Each roller of a panel washer is a tube carrying a slide-on brush. This part closes the tube's undriven end and runs in the end bearing. Distances are from the tube's end, outward positive.

- Tube: 48 outside, 45 bore, aluminium.
- Brush: a sleeve of 48.5 bore that must slide off over this part. A Ø6 pin through sleeve, tube and part holds it, 15 inside the tube.
- End plate: from +16 to +19, with a Ø22 hole.
- Seal: a rubber ring for a 20 mm shaft, 6 wide, whose lip wipes the plate's inner face.
- Bearing: inner ring of 15 bore, from +20 to +37.5.
- The roller is located at its other end, so allow at least 1 mm of end play here.
- Radial load 60 N, up to 500 rpm, in water and grit.
- 300 a year.

Seal and bearing both sit on this piece in dirty water, so it is stainless 303, turned from bar and cross-drilled for the pin. Nothing on it is larger than the tube's 48 mm, which lets the brush pass.

A 44.8 mm plug goes 40 mm into the tube and leaves 0.1 all round for adhesive. It is bored out to 41, which saves about 0.4 kg a hub against a solid plug and leaves a 1.9 mm wall. A 2 mm flange stops it on the tube's end.

The Ø20 collar carries the seal and ends at +18, 2 mm short of the bearing, for the end play. The journal is 14.98 and ends at +40.5, 3 mm beyond the ring. Its size comes from the bearing and not from strength: 60 N at 10.75 mm from the collar gives only 2 MPa.

The part in CadQuery (millimetres):

```python
"""Idle hub."""

import cadquery as cq

LENGTH = 1210
BRUSH_Y = 61
BRUSH_L = 1130
TUBE_D = 48
HUB_D, HUB_L, HUB_BORE, HUB_FLOOR, HUB_FLANGE_T, COLLAR_D = 44.8, 40, 41, 2, 2, 20  # bonded into the tube with 0.1 of epoxy
PIN_D = 6
PIN_AT = 15
END_FLOAT = 2
JOURNAL, SHAFT_PLAY, STUB_OUT = 15, 0.02, 3
RING_FROM = 1
RING_TO = 18.5


def turned(profile):
    """Revolves a profile of (radius, z) about z."""
    return cq.Workplane("XZ").polyline(profile).close().revolve(360, (0, 0), (0, 1))


IDLE_STUB = (LENGTH + RING_FROM - END_FLOAT - BRUSH_Y - BRUSH_L, LENGTH + RING_TO + STUB_OUT - BRUSH_Y - BRUSH_L)


def hub_outside(collar, end):
    """Stub side and plug side of a hub, each from its end to the flange."""
    r = (JOURNAL - SHAFT_PLAY) / 2
    stub = [(r - 1, end), (r, end - 1), (r, collar), (COLLAR_D / 2 - 0.5, collar), (COLLAR_D / 2, collar - 0.5), (COLLAR_D / 2, HUB_FLANGE_T),
            (TUBE_D / 2 - 1, HUB_FLANGE_T), (TUBE_D / 2, HUB_FLANGE_T - 1)]
    plug = [(HUB_D / 2 - 1, -HUB_L), (HUB_D / 2, 1 - HUB_L), (HUB_D / 2, 0), (TUBE_D / 2, 0)]
    return stub, plug


def hub(collar, end):
    stub, plug = hub_outside(collar, end)
    body = turned([(0, -HUB_FLOOR), (HUB_BORE / 2, -HUB_FLOOR), (HUB_BORE / 2, -HUB_L), *plug, *stub[::-1], (0, end)])
    pin = cq.Workplane("YZ", origin=(0, 0, -PIN_AT)).circle(PIN_D / 2).extrude(HUB_D, both=True)
    return body.cut(pin)


result = hub(*IDLE_STUB)
```
